Design the cover of a pump's grease tank, which goes on by hand, can be prised off for service and carries the filler opening, in dust and splashes at -10 to 80 °C. The tank's rim measures 110 x 80 mm outside and 105 x 75 inside, and the middle of its front and back walls has a slot inside, 16 mm long at its full depth of 0.9 mm, from 2 to 5 mm below the rim. From the rim's centre, the filler's axis lies 10 mm forward, where a cap with a 35 x 2 mm female thread and a 0.8 mm chamfer in its mouth reaches 5.8 mm below the opening's top and a strainer 29 mm across hangs by a 32 mm flange, while the near side of the pump's lever rod stands 43 mm forward; 2,000 lids are needed a year.

Barbs and thread must keep their shape at 80 °C, so I mould the lid in PA6-GF30. A lip 6 mm deep and 1.5 thick centres it in the tank with 0.2 mm of play all round.

On each long side a barb 16 mm long reaches 0.7 mm past the tank's inner face, 0.2 short of the slot's floor. Its long lower slope leads it in. Its upper face lies only 30° from flat, which holds the lid but lets go when it is prised. A plain edge would lie flush on the rim all round and give a blade no hold, so the lower edge of the right-hand end has a notch 12 mm wide, 1.5 high and 1.5 deep, which still leaves 1 mm of the tank's 2.5 mm wall covered.

The neck rises 6.5 mm, so the cap's skirt ends 0.7 mm above the lid. Its bore is 29.6 mm at the mouth: the 29 mm basket passes and the 32 mm flange rests on the rim. At the neck's root, radii of 1.25 mm outside and 3.75 inside carry the 2.5 mm wall evenly round the corner. The front edge, 40 mm from the centre, clears the lever's rod by 3 mm.

The part in build123d (millimetres):

```python
"""Lid. The origin is the middle of the rim's back edge: x runs to the right, y to the back and z up, so the rim's centre lies at y = -40."""

from build123d import *

UP = (Align.CENTER, Align.CENTER, Align.MIN)
CUT = Mode.SUBTRACT
DRAFT = 0.5
TANK_W = 110
TANK_D = 80
TANK_R = 3
TANK_Y = -40
WALL = 2.5
LID_H, LIP_H, LIP_T, LIP_PLAY = 5, 6, 1.5, 0.2
BARB, BARB_L = 0.7, 16  # the lid snaps into the front and back walls
NOTCH_W, NOTCH_H, NOTCH_DEPTH = 12, 1.5, 1.5  # takes the blade that prises the lid off
NECK_D, NECK_Y, NECK_H = 35, -50, 6.5  # the neck under the cap, threaded 35 x 2
NECK_COVE = WALL / 2


def drafted(width, depth, radius, at, height, angle=DRAFT, edge=0):
    """A moulded block or pocket that narrows away from the middle of its first face; edge rounds its far end."""
    with BuildPart() as block:
        with BuildSketch(Plane(at)):
            RectangleRounded(width, depth, radius) if radius else Rectangle(width, depth)
        extrude(amount=height)
        draft(block.faces().filter_by(Plane.XY, reverse=True), Plane(at, z_dir=(0, 0, height)), angle)
        if edge:
            fillet(block.edges().group_by(Axis.Z)[-1 if height > 0 else 0], edge)
    return block.part


def slab(outline, width):
    """A side view, (y, z), drawn out to both sides."""
    with BuildPart() as solid:
        with BuildSketch(Plane.YZ):
            Polygon(*outline, align=None)
        extrude(amount=width / 2, both=True)
    return solid.part


def barbs():
    """A ridge on each long side of the lid's lip: a long, steep lead-in below, a flatter catch above that lets go when the lid is prised."""
    wall, inside = TANK_D / 2 - WALL, 0.5
    section = [(wall - inside, -1.8), (wall + BARB, -2.5), (wall - 0.4, -5.6), (wall - inside, -5.6)]
    return [slab([(TANK_Y + side * y, z) for y, z in section], BARB_L) for side in (-1, 1)]


under, neck_bore, lip = LID_H - WALL, NECK_D / 2 - WALL, 2 * (WALL + LIP_PLAY)
with BuildPart() as lid:
    add(drafted(TANK_W, TANK_D, TANK_R, (0, TANK_Y, 0), LID_H, 1))
    fillet(lid.edges().group_by(Axis.Z)[-1], 1)
    add(drafted(TANK_W - lip, TANK_D - lip, TANK_R, (0, TANK_Y, 0), -LIP_H))
    add(barbs())
    add(drafted(TANK_W - lip - 2 * LIP_T, TANK_D - lip - 2 * LIP_T, TANK_R - LIP_T, (0, TANK_Y, -LIP_H), LIP_H + under, edge=1), mode=CUT)
    with Locations((0, NECK_Y, under)):
        Cylinder(NECK_D / 2, WALL + NECK_H, align=UP)
        Cone(neck_bore, neck_bore - 0.2, WALL + NECK_H, align=UP, mode=CUT)
    for z, radius in ((LID_H, NECK_COVE), (under, NECK_COVE + WALL)):
        fillet(lid.edges().filter_by_position(Axis.Z, z - 0.1, z + 0.1).sort_by_distance((0, NECK_Y, z))[0], radius)
    add(drafted(2 * NOTCH_DEPTH, NOTCH_W, 0, (TANK_W / 2, TANK_Y, 0), NOTCH_H), mode=CUT)  # prising notch in the right-hand end

result = lid.part
```
